- Permanent pivot between a jack's pump lever and the two straps that hold it down.
- Passes through two steel cheeks, each 2.5 mm thick, 17.6 mm over their outer faces. The hole is 8.2 mm in the first cheek and 6.2 mm in the second.
- Between them are two straps, each 4 mm thick with an 8.2 mm hole, 0.2 mm from the cheeks.
- The straps must still swing freely after fitting.
- Each strap pulls with 3.2 kN at rated load.
- Must not come loose or need tools in the user's hands; wet, dirty surroundings.
- 50,000 a year, in a low-priced product.

Setting an ordinary rivet would draw the cheeks together and jam the straps. This one has a shoulder: the shank is 8 mm in diameter for 15.1 mm, then 6 mm through the second cheek. The shoulder lands on that cheek's inner face and takes the setting blow, so the 12.6 mm between the cheeks stays open.

It is cold headed from 23MnB4, left soft enough to upset. The factory head is 12 mm across and 2 mm thick. The tail is closed to 9.5 mm across and 2 mm thick, and both heads have 0.8 mm rounded edges.

The straps pull 3.45 mm inside the middle of each cheek, so the 8 mm shank bends at 3,170 × 3.45 / 50.3 mm³ = 217 MPa. The thinner tail carries 3,170 / 28.3 mm² = 112 MPa in shear.

CAD program (CadQuery, mm):

```python
"""Rivet. As set; z = 0 is under the factory head. Its shoulder takes the setting blow, so that the links stay free."""

import cadquery as cq

PIN_D = 8
PIN_HEAD_D = 12
PIN_HEAD_H = 2
RIVET_TAIL_D = 6
RIVET_TAIL_HEAD = 9.5
SOCKET_T = 2.5
CHEEK_GAP = 12.6
SOCKET_W = CHEEK_GAP + 2 * SOCKET_T


def turned(*outline):
    """A solid of revolution about z through the points (diameter, z)."""
    return (
        cq.Workplane("XZ")
        .polyline([(d / 2, z) for d, z in outline])
        .close()
        .revolve(360, (0, 0, 0), (0, 1, 0))
    )


RIVET_SHANK = [(PIN_HEAD_D, 0), (PIN_D, 0), (PIN_D, SOCKET_T - SOCKET_W), (RIVET_TAIL_D, SOCKET_T - SOCKET_W)]

rivet = (
    turned((0, PIN_HEAD_H), (PIN_HEAD_D, PIN_HEAD_H), *RIVET_SHANK, (RIVET_TAIL_D, -SOCKET_W), (RIVET_TAIL_HEAD, -SOCKET_W),
           (RIVET_TAIL_HEAD, -SOCKET_W - PIN_HEAD_H), (0, -SOCKET_W - PIN_HEAD_H))
    .faces("<Z or >Z")
    .edges()
    .fillet(0.8)
)

result = rivet
```
